This plate closes a robot hand's palm from below, and grasped objects press on it. Datum: x to the thumb, y to the wrist, z up; positions x/y in mm.

- Bears on an aluminium tray at z 5.5, whose sides lie at x −54 and 33.5 and whose rear is at y 107. Room down to z −1.5.
- Five M2.5 cap screws, heads 4.5 × 2.5, at −50.4/16, −40/88.5, −24.8/102.8, 15.3/102.8, 29.6/10.3. Each sits on a steel sleeve: 4 diameter, 1.5 long, flange 5.3 × 0.5, foot on the tray. No head may touch an object.
- Pin heads 1.2 high stand below the tray: 6 diameter at 18.4/76.9, 5/55, −12.1/55, −30/55, −28.3/83.2; 5 diameter at 22.4/23.1, 22.4/11.5.
- The thumb base's foot fills x from 26 outward, y 18 to 39.8.
- Four fingers pivot at 20.5/−7 (index), −1/−14, −23/−6, −45/0 (little), and head 6°, 1.5°, −1.5°, −6° from −y toward the thumb. The tray's floor ends 2.8 in front of each pivot; from there the knuckles turn over the plate, down to z 5.7. A fully bent finger's first segment hangs down 13 in front of its pivot, 11 wide. Each finger spreads by 5° both ways, but index and little finger by 15° outward.
- A rubber grip pad, 1.5 thick, is bonded below.
- Load: 55 N from the grasp. 60 a year.

The grasp's 55 N is spread over a plate that lies on aluminium, save for a front lip that reaches about 9 mm past the tray's floor. With all 55 N on the lip's edge, over 18 mm of its width, it bears 55 × 9 / (18 × 5.5² / 6) = 5.5 MPa, against some 45 MPa for printed PA12, so plastic is strong enough. PA12 printed from powder takes pockets on both faces in one piece, and only the sleeve holes need a reamer.

The plate is 5.5 mm thick because of the screws. Under each sleeve's flange 1.5 mm of plastic stays, as long as the sleeve's body. The 5.5 mm counterbore is 4 mm deep, so flange and head together (3 mm) end 1 mm below the surface.

Pockets 1.4 mm deep and 0.8 mm wider than the pin heads keep these from lifting the plate off the tray. The cut-out for the thumb's foot has 0.2 mm of play. The grip pad lies in a recess 0.5 mm deep, which places it for bonding and shields its edge, while 1 mm stands proud to meet the object. The lower outer edge is rounded by 0.9 mm.

The bent fingers set the plate's front edge. If it lay 1 mm further forward, the index finger's first segment would run 0.7 mm into it when the finger is spread by 15° and its first joint fully bent; the other fingers, fully spread, would do so by up to 0.3 mm. Where the edge lies, the index finger clears it by 0.2 mm and the others by 0.7 mm.

The pin pocket at 22.4/23.1 runs out into the cut-out for the thumb's foot. A wall between them would be only 0.5 mm thick, where powder printing wants about 0.8 mm, and it would carry nothing.

CAD program (FreeCAD, mm):

```python
"""Palm plate. Closes the palm from below; the guides' pins have their heads in its pockets."""

import math

import FreeCAD as App
import Part
from FreeCAD import Vector

SLEEVE_D = 4
SLEEVE_COUNTERBORE = 5.5
PRINTED_PLAY = 0.2
TENDON, STRAND_Y = 0.6, 1.5  # it runs out to a digit's tip and back, one strand on each side of the middle
# With each pulley below: its static rating, and the most that the tendon's peak pull puts on it
GUIDE_PULLEY_D = 8  # F693, the thumb's guides: 180 N, 147 N
LARGE_PULLEY_D = 9  # F684ZZ, in the palm: 227 N, 185 N
GUIDE_R, LARGE_R = (GUIDE_PULLEY_D + TENDON) / 2, (LARGE_PULLEY_D + TENDON) / 2
PRESS, REAM_STOCK = 0.03, 0.02  # a pin's interference; what a printed hole leaves for the reamer
PLATE_TOP = 5.5
LEFT, WAIST_LEFT, WRIST_LEFT, WRIST_RIGHT, WAIST_RIGHT, RIGHT = -54, -44, -29, 19.5, 31, 33.5
SHOULDER_Y = 95
REAR = 107
FLANKS = [(RIGHT, 41, 4), (WAIST_RIGHT, 52, 4), (WAIST_RIGHT, SHOULDER_Y, 1), (WRIST_RIGHT, SHOULDER_Y, 2), (WRIST_RIGHT, REAR, 1), (WRIST_LEFT, REAR, 1),
          (WRIST_LEFT, SHOULDER_Y, 2), (WAIST_LEFT, SHOULDER_Y, 1), (WAIST_LEFT, 56, 4), (LEFT, 21, 3)]
CASE_SCREWS = [(-50.4, 16), (-40, 88.5), (-24.8, 102.8), (15.3, 102.8), (29.6, 10.3)]
CASE_SEAT = 4
# Clear of each finger's first segment when the finger is fully spread and its first joint fully bent
PLATE_FRONT = [(LEFT, -10.5, 4), (-39, -12.3, 4), (-33, -17.6, 4), (-15.5, -17.6, 4), (-11, -25.6, 4), (10.5, -25.6, 4), (15, -19, 4), (32, -17, 4), (RIGHT, -6, 4)]
PALM_PAD = [(-44, -8, 5), (22, -12, 5), (22, 92, 8), (-34, 92, 8), (-36, 50, 20), (-44, 24, 20)]
PALM_PAD_SUNK = 0.5
PLATE_EDGE = 0.9
PLATE_LIP = 0.7  # the blend on its upper edge
BLOCK_OUT = 55.7
BLOCK_REAR = 39.8
THUMB_CORD_Y = 17.3
FOOT = (26, 18)
TRACKS = (81.7, 88)
LARGE_POST_HEAD, SMALL_POST_HEAD = 6, 5
POST_HEAD_T = 1.2
FIRST_GUIDE, LAST_GUIDE = (18.4, TRACKS[0] - LARGE_R), (-28.3, TRACKS[1] - LARGE_R)
THUMB_GUIDES = [(22.4, THUMB_CORD_Y + way * (STRAND_Y + GUIDE_R)) for way in (1, -1)]
FINGER_GUIDES = [(x, 55) for x in (5, -12.1, -30)]
LARGE_GUIDES = [FIRST_GUIDE, *FINGER_GUIDES, LAST_GUIDE]


def rounded(corners):
    """A face through corners (x, y, radius)."""
    points = [Vector(x, y, 0) for x, y, r in corners]
    arcs = []
    for i, (x, y, r) in enumerate(corners):
        corner = points[i]
        back = (points[i - 1] - corner).normalize()
        ahead = (points[(i + 1) % len(points)] - corner).normalize()
        half = back.getAngle(ahead) / 2
        reach = r / math.tan(half)
        inward = (back + ahead).normalize()
        arcs.append((corner + back * reach, corner + inward * (r / math.sin(half) - r), corner + ahead * reach))
    edges = []
    for i, arc in enumerate(arcs):
        edges.append(Part.LineSegment(arcs[i - 1][2], arc[0]).toShape())
        edges.append(Part.Arc(*arc).toShape())
    return Part.Face(Part.Wire(edges))


UPSIDE_DOWN = App.Rotation(Vector(1, 0, 0), 180)


def sleeve_seat(length):
    """The counterbore and the hole for a sleeve; the floor under its flange is z = 0, and looks along +z."""
    r = (SLEEVE_D - PRESS - REAM_STOCK) / 2
    hole = Part.makeCylinder(r, length, Vector(0, 0, -length))
    return hole.fuse(Part.makeCylinder(SLEEVE_COUNTERBORE / 2, BLOCK_OUT - RIGHT))


POST_PLACES = {LARGE_POST_HEAD: LARGE_GUIDES, SMALL_POST_HEAD: THUMB_GUIDES}

plate = rounded(PLATE_FRONT + FLANKS).extrude(Vector(0, 0, PLATE_TOP))
plate = plate.makeFillet(PLATE_EDGE, [e for e in plate.Edges if e.CenterOfMass.z < 0.001])
plate = plate.makeFillet(PLATE_LIP, [e for e in plate.Edges if e.CenterOfMass.z > PLATE_TOP - 0.001])
plate = plate.cut(Part.makeBox(RIGHT - FOOT[0] + 1, BLOCK_REAR - FOOT[1] + 2 * PRINTED_PLAY, PLATE_TOP,
                               Vector(FOOT[0] - PRINTED_PLAY, FOOT[1] - PRINTED_PLAY, 0)))
plate = plate.cut(rounded(PALM_PAD).extrude(Vector(0, 0, PALM_PAD_SUNK)))

pocket_t = POST_HEAD_T + PRINTED_PLAY
for head, places in POST_PLACES.items():
    for x, y in places:
        plate = plate.cut(Part.makeCylinder(head / 2 + 2 * PRINTED_PLAY, pocket_t, Vector(x, y, PLATE_TOP - pocket_t)))
# The pocket beside the thumb's foot runs out into the cut-out: a wall between them would be too thin to print
x, y = THUMB_GUIDES[0]
plate = plate.cut(Part.makeBox(FOOT[0] - x, SMALL_POST_HEAD, pocket_t, Vector(x, y - SMALL_POST_HEAD / 2, PLATE_TOP - pocket_t)))

for x, y in CASE_SCREWS:
    seat = sleeve_seat(PLATE_TOP - CASE_SEAT)
    seat.Placement = App.Placement(Vector(x, y, CASE_SEAT), UPSIDE_DOWN)
    plate = plate.cut(seat)

result = plate.removeSplitter()
Part.show(result)
```
